A boat's drive hangs from an upright stainless stock, 40 mm in diameter, that turns 40 degrees each way in a fixed tube. We need the tube's lower bearing.

Datum is the tube's lower end face. Its seat is 48 mm in diameter and 41 mm deep. A steel flange, welded to the stock, lies 8 mm below the face; the weld's fillet stands in the corner between the two and needs about 6 mm of room. Propeller thrust loads the bearing sideways with up to 1.3 kN. Waves may also lift the drive, and the bearing should then stop it after about half a millimetre.

The place is flooded with sea water and gets no grease in six months. Keep the running play near 0.2 mm. Two needed each year.

Sea water and no grease point to plastic on stainless steel. Acetal runs wet, does not corrode and turns cleanly.

The bush is 40 mm long on a 40 mm stock. A side load of 1.3 kN spread over 40 x 40 mm is only 0.8 MPa, so wear should be slow.

It is pressed in: the outside is 48.08 mm for a 48 mm seat. Pressing closes the bore a little, so this is turned to 40.3 mm to end near 0.2 mm of play. Outside and bore are cut in one chucking and run true to each other. A 1 mm chamfer leads it into the seat.

A flange, 66 mm across and 7.5 mm thick, lies under the tube's end. It fills all but 0.5 mm of the gap, and so stops the drive when a wave lifts it. Its inner edge is cut back by a 6 mm cone to clear the weld.

The model, in FreeCAD:

```python
"""Lower bush. Its flange takes the pod's lift, and is relieved for the stock's weld."""

import FreeCAD as App
import Part
from FreeCAD import Vector

WELD_ROOM = 6
BUSH_D, BUSH_PRESS, BUSH_BORE, BUSH_L, BUSH_FLANGE_D, BUSH_FLANGE_T = 48, 0.08, 40.3, 40, 66, 7.5  # pressing in closes the bore to 0.2 of play


def half(*points):
    """Half the section of a round piece, as (radius, height)."""
    corners = [Vector(x, 0, z) for x, z in points]
    return Part.Face(Part.makePolygon(corners + corners[:1]))


r, bore = (BUSH_D + BUSH_PRESS) / 2, BUSH_BORE / 2
bush = half((bore + WELD_ROOM, -BUSH_FLANGE_T), (BUSH_FLANGE_D / 2, -BUSH_FLANGE_T), (BUSH_FLANGE_D / 2, 0), (r, 0), (r, BUSH_L - 1), (r - 1, BUSH_L), (bore, BUSH_L), (bore, WELD_ROOM - BUSH_FLANGE_T)).revolve(Vector(0, 0, 0), Vector(0, 0, 1), 360)

result = bush
Part.show(result)
```
